- Holds the screws of a cabinet's rear cover. The cover comes off whenever the coolant tank is serviced, so the threads are used often.
- One goes behind each side of the rear opening, out of reach once the cover is on.
- Heights are from the cabinet's underside. Three M6 × 12 screws sit at 63, 288 and 513 mm, on a line 15 mm outside the opening's edge.
- They pass through the 2 mm cover and the 3 mm cabinet wall, which has 7 mm holes.
- Behind the wall there are 9 mm of room, up to the end of a drawer runner.
- The tank is drawn out through the opening, so nothing may project into it.
- Load: the cover's weight and the tightening of the screws. Damp air and some coolant.
- Make 300 a year.

A 3 mm wall gives an M6 thread only three turns, too few for screws that are undone again and again. The strip doubles that: 6 mm thick, it holds six turns. The 12 mm screw has 7 mm left after cover and wall, so it fills the whole thread.

Flat bar of S235, 25 × 6 mm, comes in this section, and only has to be sawn to length, drilled and tapped. It is welded to the wall's inside, and one piece places three threads in line where three loose nuts would each have to be positioned.

With the holes on its middle line, the 25 mm width stops 2.5 mm short of the opening's edge, out of the tank's way. The thickness leaves 3 mm to the drawer runner.

The strip is 480 mm long and runs 15 mm past the outer holes.

CAD program (FreeCAD, mm):

```python
"""Cover strip. z is the height over the floor, which lies 177 mm below the cabinet's underside; x = 0 is the wall's inner face."""

import FreeCAD as App
import Part
from FreeCAD import Vector

COVER_SCREW_Z = (240, 465, 690)
COVER_STRIP = (25, 6)
NX = Vector(-1, 0, 0)

COVER_STRIP_Z = (COVER_SCREW_Z[0] - 15, COVER_SCREW_Z[-1] + 15)

wide, t = COVER_STRIP
strip = Part.makeBox(t, wide, COVER_STRIP_Z[1] - COVER_STRIP_Z[0],
                     Vector(-t, -wide / 2, COVER_STRIP_Z[0]))
holes = [Part.makeCylinder(6 / 2, t, Vector(0, 0, z), NX) for z in COVER_SCREW_Z]  # M6
strip = strip.cut(holes)

result = strip
Part.show(result)
```
